A gantry bracket has two aluminium side plates, 80.6 mm apart, on an aluminium floor, and this wall closes the gap at each end. Behind it, 23 mm from its inner face and on its centre line, an M12 locking nut sits on the floor. A fitter must be able to get at the nut from outside; the bolt's tip stands 21 mm above the floor. A 6 mm plate rests on the wall with its underside 83 mm above the floor. It covers everything beyond 10 mm to the right of centre, and is held by two M5 screws at 19 and 32 mm that reach 10 mm down. Two walls share a sideways force of 110 N. The yearly need is 40.

The screws come down into the wall's top edge, and that settles the thickness: in 10 mm plate an M5 thread keeps 2.5 mm of metal on each side. I cut it from 6061-T6 by laser, so that it welds to its neighbours, and tap it after welding. The threads are 15 mm deep for 10 mm of screw.

The wall fills the 80.6 mm between the sides. Its right part stops at 83 mm to carry the plate. The left part goes on to 99 mm, with the step at 9 mm from centre, 1 mm clear of the plate's edge.

An arch 44 mm wide and 38 mm high opens the foot in front of the nut. It clears the bolt's tip by 17 mm, and its round top has no sharp corners. The fitter's spanner settles its width: the nut is 18 mm across flats, and an open-ended spanner of that size has a head about 40 mm wide, 12 mm more than an arch of 28 mm; a ring spanner goes in tilted over the bolt's tip, but its shank, about 12 mm wide, would swing only 27° between the sides of that narrower arch, and the next grip is 30° on. The 44 mm let the head in, give that shank 50° and leave 18.3 mm of foot on each side.

The part in CadQuery (millimetres):

```python
"""End wall, drawn lying down: x runs to the right from its centre, y up from the floor and z through its thickness."""

import math
import cadquery as cq

M5, M5_DRILL = 5, 4.2
MOUTH = 0.3  # countersink round a hole
POINT = 118  # drill point angle
BLIND_TAP, BLIND_DRILL = 15, 18.5  # depths of the blind M5 holes
THICK = 10
MEMBER = 80  # width of the gantry's vertical member
SHOE = MEMBER + 0.6  # between the side plates as welded; what the member leaves free is shimmed
BRACKET_L = 258
RECESS = 6
WALL_H, WALL_TOP, ARCH_W, ARCH_H = 83, 99, 44, 38  # WALL_H: under the steady plate; ARCH_W: a spanner swings in it
WALL_Y = BRACKET_L / 2 - RECESS - THICK / 2
STEADY_ARM_X = 10
STEADY_GAP = 1
STEADY_SCREWS = [(x, s * WALL_Y) for s in (-1, 1) for x in (19, 32)]


def drill_point(d):
    return d / 2 / math.tan(math.radians(POINT / 2))


def tapped(d, drill, depth, drilled):
    """A tapped blind hole to cut, down along y from the origin, countersunk at its mouth."""
    outline = [
        (0, 0),
        (d / 2 + MOUTH, 0),
        (d / 2, -MOUTH),
        (d / 2, -depth),
        (drill / 2, -depth),
        (drill / 2, -drilled),
        (0, -drilled - drill_point(drill)),
    ]
    return cq.Workplane("XY").polyline(outline).close().revolve(360, (0, 0, 0), (0, 1, 0))


side, step = SHOE / 2, STEADY_ARM_X - STEADY_GAP
wall = (
    cq.Workplane("XY")
    .polyline([(-side, 0), (side, 0), (side, WALL_H), (step, WALL_H), (step, WALL_TOP), (-side, WALL_TOP)])  # the steady plate lies in the step
    .close()
    .extrude(THICK / 2, both=True)
)
arch = cq.Workplane("XY").slot2D(2 * ARCH_H, ARCH_W, 90).extrude(THICK, both=True)
wall = wall.cut(arch)  # opening to the draw bolt's nut
for x, y in STEADY_SCREWS:
    if y > 0:
        wall = wall.cut(tapped(M5, M5_DRILL, BLIND_TAP, BLIND_DRILL).translate((x, WALL_H, 0)))  # for the steady plate

result = wall
```
